- Carries a robot's thigh tube on the output of its hip gear.
- Datum: hip axis (y); x along the tube, z up; y = 0 in the tube's middle.
- Gear output: face at y = 58, 15 mm pilot hole, eight M10 threads on a 55 mm circle.
- Tube collar: 80 mm across, seated at x = 88, z = -58. It needs four M6 threads at ±17 / ±17 mm and two 6 mm pins at ±17 mm in z. A 14 mm plug must pass at y = -29.
- Below y = 56 a fixed drum of 75 mm radius surrounds the axis, open toward the gear's face. Inside it the gear has a radius of 56.5 mm.
- Two fixed 13 mm round lugs, 63.3 mm out at -115 and 65 degrees, reach y = 51. They must stop the tube at -44 and 95 degrees from level.
- Two covers need M3 threads.
- Load: 360 N m peak at the hip axis; 290 N m of it at the collar, with the tube level and the foot under the knee, 474 mm out.
- 30 a year.

The tube's middle lies 58 mm to the side of the gear's face, so the bracket is an arm with a block that reaches back beside the drum. I mill it from 7075 block, from both sides, and drill the collar's face in a third clamping.

The arm is a dish: an 8 mm floor under the M10 heads, with a rim 19 mm high and at least 5 mm thick. The rim stiffens it against the sideways offset for little mass. The block is 15 mm thick and 56 mm high and stays nearly 80 mm from the axis, clear of the drum. A 25 mm hole in it saves 20 g; the webs beside the hole see roughly 155 MPa at 290 N m.

A 12 mm groove, 2.5 mm deep, lets the plug past the block's side. A curved dog under the arm runs between gear and drum and meets a lug at each end of the travel.

The part in FreeCAD (millimetres):

```python
"""Thigh root."""

import math
import FreeCAD as App
import Part
from FreeCAD import Vector

THIGH_RUN = 474
TUBE_DROP = 58
KNEE_DROP = 95
THIGH_SLANT = math.degrees(math.atan2(TUBE_DROP + KNEE_DROP, THIGH_RUN))
PITCH_RANGE = (-62, 77)
DOWEL_D, DOWEL_UNDER = 6, 0.01  # a pin's tight hole is reamed so much under size
PITCH_OUT = 58
STOP_R, STOP_D, STOP_LUGS, STOP_DOG = 63.3, 13, (-115, 65), 14  # two round lugs on a gear's ring, between its bolts, and the dog on its lever
PILOT_D, PILOT_H, PILOT_PLAY = 15, 3, 0.03
COLLAR_SCREW = 17
COLLAR_WAY = 29
COLLAR_BORE = 22
BLOCK_W, BLOCK_H, BLOCK_T, BLOCK_R, ARM_T = 48, 56, 15, 3, 8
ROOT_FACE = 88
LEVER_R, LEVER_RIM, LEVER_WALL, LEVER_RISE = 41, 19, 5, 6  # a dish: its radius at the gear, the height of its rim, the rim's thickness, and its far end above the block's middle
GROOVE_W, GROOVE_L = 12, 25  # lets the plug past the block
SHELL_THREAD = 8
THIGH_CAP_SCREWS = (110, (58, -46))
OUT_SCREW, OUT_CIRCLE = 10, 55
OUT_SCREWS = 8
PLUG_WAY_D = 15
THREAD = {3: (0.5, 3.4), 6: (1, 6.6), 10: (1.5, 11)}
EDGE = 0.4
X, Y, Z = Vector(1, 0, 0), Vector(0, 1, 0), Vector(0, 0, 1)


def sideways(r, angle, y=0.0):
    """A point of a leg's side view, at an angle from x toward z."""
    return Vector(r * math.cos(math.radians(angle)), y, r * math.sin(math.radians(angle)))


def bore(at, along, d, depth):
    return Part.makeCylinder(d / 2, depth + 1, at - along, along)


def tapped(at, along, m, thread, through=False):
    pitch = THREAD[m][0]
    tools = [bore(at, along, m, thread)]
    if not through:
        tools.append(bore(at, along, m - pitch, thread + 2 * pitch))
    return tools


def reamed(at, along, d, depth):
    lead_in = Part.makeCone(d / 2 + EDGE + 0.5, d / 2 - 0.5, EDGE + 1, at - along * 0.5, along)
    return [bore(at, along, d, depth), lead_in]


def belt(*circles):
    """The outline of a belt round circles (x, z, r), listed anticlockwise."""
    normals = [math.degrees(math.atan2(b[1] - a[1], b[0] - a[0]) - math.acos((a[2] - b[2]) / math.dist(a[:2], b[:2])))
               for a, b in zip(circles, circles[1:] + circles[:1])]

    def on(c, angle):
        return Vector(c[0], 0, c[1]) + sideways(c[2], angle)

    edges = []
    for k, c in enumerate(circles):
        before, after = normals[k - 1], normals[k]
        middle = before + (after - before) % 360 / 2
        edges.append(Part.Arc(on(c, before), on(c, middle), on(c, after)).toShape())
        edges.append(Part.LineSegment(on(c, after), on(circles[(k + 1) % len(circles)], after)).toShape())
    return Part.Face(Part.Wire(edges))


def across(outline, y0, y1):
    """A side view (x, z) extruded across the leg from y0 to y1."""
    return outline.translated(Y * y0).extrude(Y * (y1 - y0))


def stop_circle(angle):
    p = sideways(STOP_R, angle)
    return p.x, p.z, STOP_D / 2


ROOT_SEAT = Vector(ROOT_FACE, 0, -TUBE_DROP)
ROOT_SHROUD_SCREW = ROOT_SEAT + Vector(-BLOCK_T / 2, -BLOCK_W / 2, -BLOCK_H / 2 + 4)
THIGH_CAP_SEATS = [sideways(LEVER_R - LEVER_WALL / 2, THIGH_CAP_SCREWS[0], PITCH_OUT + LEVER_RIM),
                   Vector(THIGH_CAP_SCREWS[1][0], PITCH_OUT + ARM_T, THIGH_CAP_SCREWS[1][1])]
THIGH_TURNS = [a + THIGH_SLANT for a in PITCH_RANGE]

# The arm from a gear's output to its block
x0, x1 = ROOT_FACE - BLOCK_T + BLOCK_R, ROOT_FACE - BLOCK_R
z0, z1 = ROOT_SEAT.z - BLOCK_H / 2 + BLOCK_R, ROOT_SEAT.z + BLOCK_H / 2 - BLOCK_R
arm = across(belt((0, 0, LEVER_R), (x0, z0, BLOCK_R), (x1, z0, BLOCK_R), (x1, z1, BLOCK_R)),
             PITCH_OUT, PITCH_OUT + LEVER_RIM)

# The pocket inside the arm's rim
r = 9
dish_x = ROOT_FACE - 2 * LEVER_WALL - r
dish_z = ROOT_SEAT.z + LEVER_RISE
dish_h = BLOCK_H / 2 - LEVER_WALL - r
dish = across(belt((0, 0, LEVER_R - LEVER_WALL), (dish_x, dish_z - dish_h, r), (dish_x, dish_z + dish_h, r)),
              PITCH_OUT + ARM_T, PITCH_OUT + LEVER_RIM + 1)
arm = arm.cut(dish)

block = across(belt((x0, z0, BLOCK_R), (x1, z0, BLOCK_R), (x1, z1, BLOCK_R), (x0, z1, BLOCK_R)),
               -BLOCK_W / 2, PITCH_OUT)

# The dog meets a lug when the lever has turned to either end of its range
touch = 2 * math.degrees(math.asin(STOP_D / 2 / STOP_R))
dog = across(belt(stop_circle(STOP_LUGS[0] + touch - min(THIGH_TURNS)), stop_circle(STOP_LUGS[1] - touch - max(THIGH_TURNS))),
             PITCH_OUT - STOP_DOG, PITCH_OUT)
dog = dog.cut(Part.makeCylinder(STOP_R - STOP_D / 2 + 0.3, STOP_DOG + 2, Y * (PITCH_OUT - STOP_DOG - 1), Y))

pilot = Part.makeCylinder((PILOT_D - PILOT_PLAY) / 2, PILOT_H, Y * PITCH_OUT, -Y)
pilot_end = Y * (PITCH_OUT - PILOT_H)
pilot = pilot.makeChamfer(EDGE, [e for e in pilot.Edges if (e.CenterOfMass - pilot_end).Length < 0.01])

root = arm.multiFuse([block, dog, pilot]).removeSplitter()

holes = [bore(sideways(OUT_CIRCLE / 2, 360 * k / OUT_SCREWS, PITCH_OUT), Y, THREAD[OUT_SCREW][1], ARM_T) for k in range(OUT_SCREWS)]

# The collar's four screws and two dowels, in the face that it stands on
for y in (-COLLAR_SCREW, COLLAR_SCREW):
    for z in (-COLLAR_SCREW, COLLAR_SCREW):
        holes += tapped(ROOT_SEAT + Y * y + Z * z, -X, 6, 11.5)
for side in (-1, 1):
    holes += reamed(ROOT_SEAT + Z * (side * COLLAR_SCREW), -X, DOWEL_D - DOWEL_UNDER, 7)
holes.append(bore(ROOT_SEAT, -X, COLLAR_BORE, BLOCK_T))

holes.append(bore(ROOT_SEAT + Y * 40, -X, 25, BLOCK_T))
holes += tapped(ROOT_SHROUD_SCREW, Y, 3, SHELL_THREAD)
holes += tapped(THIGH_CAP_SEATS[0], -Y, 3, SHELL_THREAD)
holes += tapped(THIGH_CAP_SEATS[1], -Y, 3, ARM_T, True)
for hole in holes:
    root = root.cut(hole)

GROOVE_FLOOR = PLUG_WAY_D / 2 - COLLAR_WAY

# In the block's side, in line with the collar's hole for the plug
groove = Part.makeBox(2 * GROOVE_L, GROOVE_FLOOR + BLOCK_W / 2 + 1, GROOVE_W,
                      Vector(ROOT_SEAT.x - GROOVE_L, -BLOCK_W / 2 - 1, ROOT_SEAT.z - GROOVE_W / 2))
root = root.cut(groove)

result = root.removeSplitter()
Part.show(result)
```
